- Carries a cabinet's cornice round the right corner and back toward the wall.
- Datum: the case's top front corner. Depths run back; the wall is at 405.
- The front run meets it at 45°. Its section has two tiers, each 22 high, one below and one above the case's top. From below, each has a 4 fillet, 5 ovolo, 3 band and 10 fascia. The fasciae stand out 17 and 29. In each tier the band stands 1 behind the fascia, the ovolo 1 behind the band, and the fillet 5 behind the ovolo. The upper tier laps 22 onto the case.
- The side panel below is pine, 18 thick and 383 deep, with upright grain. It swells and shrinks by about 4 mm front to back over a year.
- Its top edge has pilots for 3 mm screws at depths 60, 210 and 360, 9 mm in from the outer face.
- 60 a year.

The section is given by the run it meets. The real problem is movement: this strip's grain runs front to back and hardly changes length, while the panel under it changes by 4 mm. Fixed at both ends, one of them would split or the mitre would open.

So I fix it at the front only, with a round countersunk hole at 60 mm. At 210 and 360 there are countersunk slots, 4 mm wide with 6 mm between end centres. The head of a 3 mm screw can travel 3 mm either way in them. The rear screw is 300 mm from the fixed one and needs about 1% of that, 3 mm, over the full moisture swing.

The strip ends at 401 mm, so a shrinking side does not drive it into the wall. It is planed pine, mitred at the front and moulded from below.

The part in CadQuery (millimetres):

```python
"""Cornice return. Origin: at the case's front corner, 22 below its top. x runs back to the wall."""

import cadquery as cq

LEFT = -1
DEPTH = 405
PANEL = 18
STOCK = 22  # thickness of face frame and door
FILLET, OVOLO, BAND, FASCIA = 4, 5, 3, 10
BAND_STEP, FASCIA_STEP = 1, 1
TIER = FILLET + OVOLO + BAND + FASCIA
TIER_OUT = (17, 29)  # how far each fascia stands out from the case
CORNICE_LAP = STOCK  # the upper tier lies on the case
RETURN_YS = (60, 210, 360)  # screws of the return: one hole, two slots
SLOT_W, SLOT_TRAVEL = 4, 6  # lets the side swell
RETURN_L = DEPTH - 4  # stays off the wall when the side shrinks
CORNICE_SCREW = (3, 45)
CLEAR = {3: 3.4, 3.5: 3.9}


def moulding(start, end):
    """A length of cornice along x. It stands out toward -y, and z = 0 is its underside."""
    run = cq.Workplane("YZ", origin=(start, 0, 0))
    for tier, out in enumerate(TIER_OUT):
        band = out - FASCIA_STEP
        ovolo = band - BAND_STEP
        foot, z = ovolo - OVOLO, tier * TIER
        run = run.union(
            cq.Workplane("YZ", origin=(start, 0, 0))
            .moveTo(-ovolo, z + FILLET + OVOLO)
            .radiusArc((-foot, z + FILLET), -OVOLO)
            .lineTo(-foot, z)
            .lineTo(tier * CORNICE_LAP, z)
            .lineTo(tier * CORNICE_LAP, z + TIER)
            .lineTo(-out, z + TIER)
            .lineTo(-out, z + TIER - FASCIA)
            .lineTo(-band, z + TIER - FASCIA)
            .lineTo(-band, z + FILLET + OVOLO)
            .close()
            .extrude(end - start)
        )
    return run


def mitre(strip, x, hand):
    """Cuts the left or right end of a strip at 45 degrees through (x, 0), long toward -y."""
    reach = 3 * TIER_OUT[1]
    waste = (
        cq.Workplane("XY", origin=(x, 0, -1))
        .polyline([(hand * reach, -reach), (-hand * reach, reach), (hand * reach, reach)])
        .close()
        .extrude(2 * TIER + 2)
    )
    return strip.cut(waste)


d = CORNICE_SCREW[0]
cornice = mitre(moulding(-2 * TIER_OUT[1], RETURN_L), 0, LEFT)
cornice = (
    cornice.copyWorkplane(cq.Workplane("XY", origin=(0, 0, 2 * TIER)))
    .pushPoints([(RETURN_YS[0], PANEL / 2)])
    .cskHole(CLEAR[d], 2 * d, 90)
)
for width, depth, taper in ((SLOT_W, TIER, 0), (2 * d, d / 2, 45)):  # countersunk slots
    cornice = (
        cornice.copyWorkplane(cq.Workplane("XY", origin=(0, 0, 2 * TIER)))
        .pushPoints([(x, PANEL / 2) for x in RETURN_YS[1:]])
        .slot2D(SLOT_TRAVEL + width, width)
        .cutBlind(-depth, taper=taper)
    )

result = cornice
```
